Design the bed of the table axis in a soldering robot. Take s along the axis from the motor shaft, u across from the middle, v up from the seats.

Three stands carry it at s −40, 320 and 620, each with M6 threads at u ±45.5. The first and last also have a 4 mm dowel at u 38.5.

On top lie two 15 mm rails at u ±30, from s 30 to 580, with M3 screws every 40 mm and their undersides at v 36. They guide a table of 12 kg at 800 mm/s, whose saddle passes at v 52. One rail needs a straight reference edge.

A 57 mm square stepper (38.1 mm pilot, M4 on a 47.14 mm square) drives a belt lying between v 35 and 50, with up to 209 N. The motor is 76 mm long and must hang below the belt. The idler at s 645 needs about 8 mm of adjustment. End plates close both ends, at s −52 and 670, each held by two M4 screws at u ±29, v 30. The bridge axis uses the same cross-section; this bed alone is 200 a year.

Behind each end of the rail at u 30 stands a buffer block, its foot at v 36, with one M6 screw at u 33, s 22 and 588. A home switch, also at v 36, has M2.5 screws at s 5, u −25.5 and −34.5; its cable goes down through an 8 mm hole at s 38, u −15.5. A bracket for a bearing on the upper end of the motor's shaft stands at v 32, with M4 screws at s −27, u ±8.

A constant section 722 mm long, needed for two axes, justifies a profile die. The bed is extruded in 6063-T6, sawn, machined and anodised.

Two hollow legs, 24 mm wide with 4 mm side walls, stand on the seats. An 8 mm web joins them at v 24. The 64 mm between the legs takes the 57 mm motor from below. Side walls rise to v 51, 1 mm under the passing saddle.

The rail pads are extruded to v 37 and skimmed to 36, so the rails lie on machined faces rather than on the die's tolerance. On one pad a strip 1.5 mm wide is left standing 1 mm high: the reference edge. Pad and web together give the M3 threads 12 mm of depth.

The M6 holes run down through the legs, with the screw heads in the 13 mm trough between pad and wall. A 13.5 × 5.5 mm slot lets the idler's 5 mm axle move 8.5 mm.

CAD program (CadQuery, mm):

```python
"""Y channel."""

import cadquery as cq

PITCH = {2: 0.4, 2.5: 0.45, 3: 0.5, 4: 0.7, 5: 0.8, 6: 1, 8: 1.25, 10: 1.5}          # ISO 261
CLEAR = {2: 2.4, 2.5: 2.9, 3: 3.4, 4: 4.5, 5: 5.5, 6: 6.6, 8: 9}                       # ISO 273
NEMA23_HOLES = 47.14
NEMA23_PILOT = 38.1
MGN15 = dict(w=15, h=10, pitch=40, sink=4.5, block_w=32, block_l=42, block_h=16, holes=(20, 25), tap=4)
DOWEL_SLIP = 0.03


def grid(us, vs):
    return [(u, v) for u in us for v in vs]


def both(half, middle=0):
    return (middle - half, middle + half)


def row(first, pitch, count):
    return [first + k * pitch for k in range(count)]


def mirrored(half):
    """A whole outline from its right half."""
    return [*half, *((-u, v) for u, v in half[::-1])]


def block(xs, ys, zs):
    """A box between limits."""
    size = [end - start for start, end in (xs, ys, zs)]
    return cq.Workplane("XY", origin=(xs[0], ys[0], zs[0])).box(*size, centered=False)


def hole(face, points, d, depth):
    return face.pushPoints(points).circle(d / 2).extrude(-depth)


def tapped(face, points, m, depth):
    """A blind thread, with its tap drill three pitches deeper."""
    drill = hole(face, points, round(m - PITCH[m], 2), depth + 3 * PITCH[m])
    return hole(face, points, m, depth).union(drill)


def rail_holes(size, length):
    count = int((length - 12) // size["pitch"]) + 1
    return row((length - (count - 1) * size["pitch"]) / 2, size["pitch"], count)


SENSOR_SCREWS = grid([-10], both(4.5))
MODULE_HALF, LEG_IN, WALL_IN, WALL_TOP = 56, 32, 52, 51
WEB, PAD, PAD_TOP = (24, 32), (21, 39), 36
RAIL_U = 30
RAIL_START = 30
RAIL_LENGTH = 550
DATUM = 1                                              # height of the shoulder that one rail of each pair lies against
RAIL_SCREWS = grid([RAIL_START + s for s in rail_holes(MGN15, RAIL_LENGTH)], both(RAIL_U))
BUFFER_U = 33
STOP_SCREW = 8
STOPS = [(RAIL_START - STOP_SCREW, BUFFER_U), (RAIL_START + RAIL_LENGTH + STOP_SCREW, BUFFER_U)]
SENSOR_AT, SENSOR_CABLE, SMALL_HOLE = (15, -RAIL_U), (38, -15.5), 8
MODULE_BOLT_U = 45.5
END_SCREWS = grid(both(29), [30])
MODULE_DOWEL_U = 38.5
OUTBOARD_SCREWS = grid([-27], both(8))
Y_ENDS = (-52, 670)
Y_IDLER = 645
STANDS = (-40, 320, 620)


def channel_section():
    """Outline of the extrusion that the table and bridge axes share."""
    pad_top = PAD_TOP + DATUM
    half = [(LEG_IN, WEB[0]), (LEG_IN, 0), (MODULE_HALF, 0), (MODULE_HALF, WALL_TOP), (WALL_IN, WALL_TOP), (WALL_IN, WEB[1]),
            (PAD[1], WEB[1]), (PAD[1], pad_top), (PAD[0], pad_top), (PAD[0], WEB[1])]
    return mirrored(half)


def channel(ends, idler, bolts):
    body = cq.Workplane("YZ", origin=(ends[0], 0, 0)).polyline(channel_section()).close().extrude(ends[1] - ends[0])
    for ys in ((LEG_IN + 4, WALL_IN), (-WALL_IN, -LEG_IN - 4)):
        body = body.cut(block(ends, ys, (4, WEB[0] + 2)))

    pads, skimmed = PAD_TOP - WEB[0], (PAD_TOP, PAD_TOP + DATUM)
    body = body.cut(block(ends, (-PAD[1], -PAD[0]), skimmed))
    body = body.cut(block(ends, (RAIL_U - MGN15["w"] / 2, PAD[1]), skimmed))
    body = body.cut(block((ends[0], RAIL_START), PAD, skimmed))

    pad_face = cq.Workplane("XY", origin=(0, 0, PAD_TOP))
    web_face = cq.Workplane("XY", origin=(0, 0, WEB[1]))
    web = WEB[1] - WEB[0]
    sensor = [(SENSOR_AT[0] + s, SENSOR_AT[1] + u) for s, u in SENSOR_SCREWS]
    dowels = grid((bolts[0], bolts[-1]), [MODULE_DOWEL_U])

    body = body.cut(hole(pad_face, RAIL_SCREWS, 3, pads))
    body = body.cut(tapped(pad_face, STOPS, 6, 8.6))
    body = body.cut(hole(web_face, OUTBOARD_SCREWS, 4, web))
    body = body.cut(cq.Workplane("XY").pushPoints(dowels).circle((4 + DOWEL_SLIP) / 2).extrude(4))
    body = body.cut(pad_face.rarray(NEMA23_HOLES, NEMA23_HOLES, 2, 2).circle(4 / 2).extrude(-pads))
    body = body.cut(hole(pad_face, sensor, 2.5, 7))
    body = body.cut(hole(pad_face, sensor, 2.05, 8.5))
    body = body.cut(hole(web_face, grid(bolts, both(MODULE_BOLT_U)), CLEAR[6], WEB[1]))
    body = body.cut(hole(web_face, [(0, 0)], NEMA23_PILOT + 0.2, web))
    body = body.cut(hole(web_face, [SENSOR_CABLE], SMALL_HOLE, web))
    body = body.cut(web_face.pushPoints([(idler, 0)]).slot2D(13.5, CLEAR[5]).extrude(-web))

    for end, way in zip(ends, (-1, 1)):
        end_face = cq.Workplane(cq.Plane(origin=(end, 0, 0), xDir=(0, way, 0), normal=(way, 0, 0)))
        body = body.cut(tapped(end_face, END_SCREWS, 4, 11))
    return body


result = channel(Y_ENDS, Y_IDLER, STANDS)
```
